- Connects the earth core (0.5 to 1.5 mm²) to the metal cap of a lamp socket.
- Datum: the cap's flat inner crown, z = 0, heights downwards. A threaded neck with an 11.6 mm spigot comes through the crown's middle and can be rolled over whatever lies there.
- The dome's inner wall is 22.2 mm across at 1.6 down, 28.2 at 4.5 and 31.7 at 8.5.
- A plastic liner inside the dome has a 17 mm hole at the top and a slot 4.4 mm wide down one side. It has to be kept from falling out.
- A screwdriver reaches in only through the cap's open end, past the cord.
- IEC 60238 asks for an M3.5 x 5 screw. Live screws below must stay 3 mm away. They sit in an insulating block whose top is 9.2 mm down; bare live metal starts 11 mm down.
- Needed: 500,000 a year.

The tag must conduct, take a thread and bend, so it is 0.8 mm brass from a progressive die, left bare. A ring of 13.6 mm with an 11.7 mm hole sits on the spigot and is clamped by the roll.

One leg slants down at 64°, which turns the screw's head towards the open end. Its pad is 7 mm across. A drawn collar makes the thread 1.8 mm long instead of 0.8 mm. Two lugs, 8.4 mm apart inside and 1.8 mm high, keep the core under a 7 mm washer, which lies flat between their bends.

The tag takes the standard's M3.5 x 5 in a 4.3 mm collar. An M3 x 4 would fit under the plain dome, but it is 0.5 mm too thin and 1 mm too short for the standard. The larger screw needs room, which is asked of the designers of three neighbours:
- The dome gets a boss over the screw's tip, 5 mm across inside and pressed 1.3 mm outwards. Over a 0.5 mm washer the screw reaches 4.5 mm from the face that the washer sits on. The plain dome is 4.2 mm away on the screw's axis and 3.6 mm at the tip's upper edge, so the boss leaves 0.4 mm there.
- The block gets a pocket 1 mm deep, 6 mm wide and 4 mm long, centred 7.8 mm from the socket's axis. With a 1.5 mm² core under it, a screw head 7 mm across and 2.1 mm high reaches 10.0 mm down, 0.8 mm below the block's top. Live metal lies to the side, over 4 mm from the tag and its screw.
- The liner's slot becomes 5 mm wide and runs 1 mm further out, as the screw's tip would strike its end 0.4 mm deep.

The tag must not be made until all three neighbours are changed. Before that, the screw's tip can strike the dome, and its head meets the block and keeps the cap from closing.

The pad is wider than the liner's slot, and a short ear opposite reaches under the edge of its hole, so the two hold the liner in.

The part in FreeCAD (millimetres):

```python
"""Earth tag. Two lugs keep the core under the washer. The pad and the ear opposite keep the cap liner in.
Here z points up, and z = 0 is the ring's underside, 0.8 mm below the cap's inner crown."""

from math import cos, radians, sin, tan
import FreeCAD as App
import Part
from FreeCAD import Vector

CROWN_HOLE = 11.7
TAG_R, TAG_X, TAG_SLANT, TAG_EYE, TAG_EAR, TAG_PAD, TAG_COLLAR = 6.8, 7.1, 64, 4.8, 3.5, 7, 1
LUG_Y, LUG_W, LUG_H = 4.2, 3, 1.8  # the 7 mm washer lies flat between the lugs' bends
EARTH_D = 3.5  # M3.5 x 5 to IEC 60238
EARTH_L = 5
FOOT_W = 4
PLATE_T = 0.8
PLATE_BEND = 0.65


def strip(reach, slant, left, right, width):
    """A bent strip, centred on y = 0: flat between x = -reach and reach, with a leg bent down by slant at each end."""
    c, s = cos(radians(slant)), sin(radians(slant))
    corner = reach + PLATE_T * tan(radians(slant / 2))
    profile = [
        (-reach - left * c, -left * s),
        (-reach, 0),
        (reach, 0),
        (reach + right * c, -right * s),
        (reach + right * c + PLATE_T * s, -right * s + PLATE_T * c),
        (corner, PLATE_T),
        (-corner, PLATE_T),
        (-reach - left * c - PLATE_T * s, -left * s + PLATE_T * c),
    ]
    points = [Vector(x, -width / 2, z) for x, z in profile]
    solid = Part.Face(Part.makePolygon(points + points[:1])).extrude(Vector(0, width, 0))
    for z, radius in ((0, PLATE_BEND), (PLATE_T, PLATE_BEND + PLATE_T)):
        bends = [
            e for e in solid.Edges
            if abs(e.CenterOfMass.y) < 1e-6 and abs(e.CenterOfMass.z - z) < 1e-6
        ]
        solid = solid.makeFillet(radius, bends)
    return solid


# The earth screw's seat, with z pointing at the dome.
slant_cos, slant_sin = cos(radians(TAG_SLANT)), sin(radians(TAG_SLANT))
tag_eye = App.Placement(
    Vector(TAG_X + TAG_EYE * slant_cos, 0, -TAG_EYE * slant_sin),
    App.Rotation(Vector(0, 1, 0), TAG_SLANT),
)

lugs = strip(LUG_Y, 90, LUG_H, LUG_H, LUG_W).rotated(Vector(0, 0, 0), Vector(0, 0, 1), 90)
pad = Part.makeCylinder(TAG_PAD / 2, PLATE_T)
collar = Part.makeCylinder((EARTH_D + PLATE_T) / 2, PLATE_T + TAG_COLLAR)
seat = lugs.fuse([pad, collar])
seat.Placement = tag_eye

earth_hole = Part.makeCylinder(EARTH_D / 2, 2 * EARTH_L, Vector(0, 0, -EARTH_L))
earth_hole.Placement = tag_eye

result = (
    strip(TAG_X, TAG_SLANT, TAG_EAR, TAG_EYE, FOOT_W)
    .fuse(Part.makeCylinder(TAG_R, PLATE_T))
    .cut(Part.makeCylinder(CROWN_HOLE / 2, 2 * PLATE_T, Vector(0, 0, -PLATE_T)))
    .fuse(seat)
    .cut(earth_hole)
    .removeSplitter()
)
Part.show(result)
```
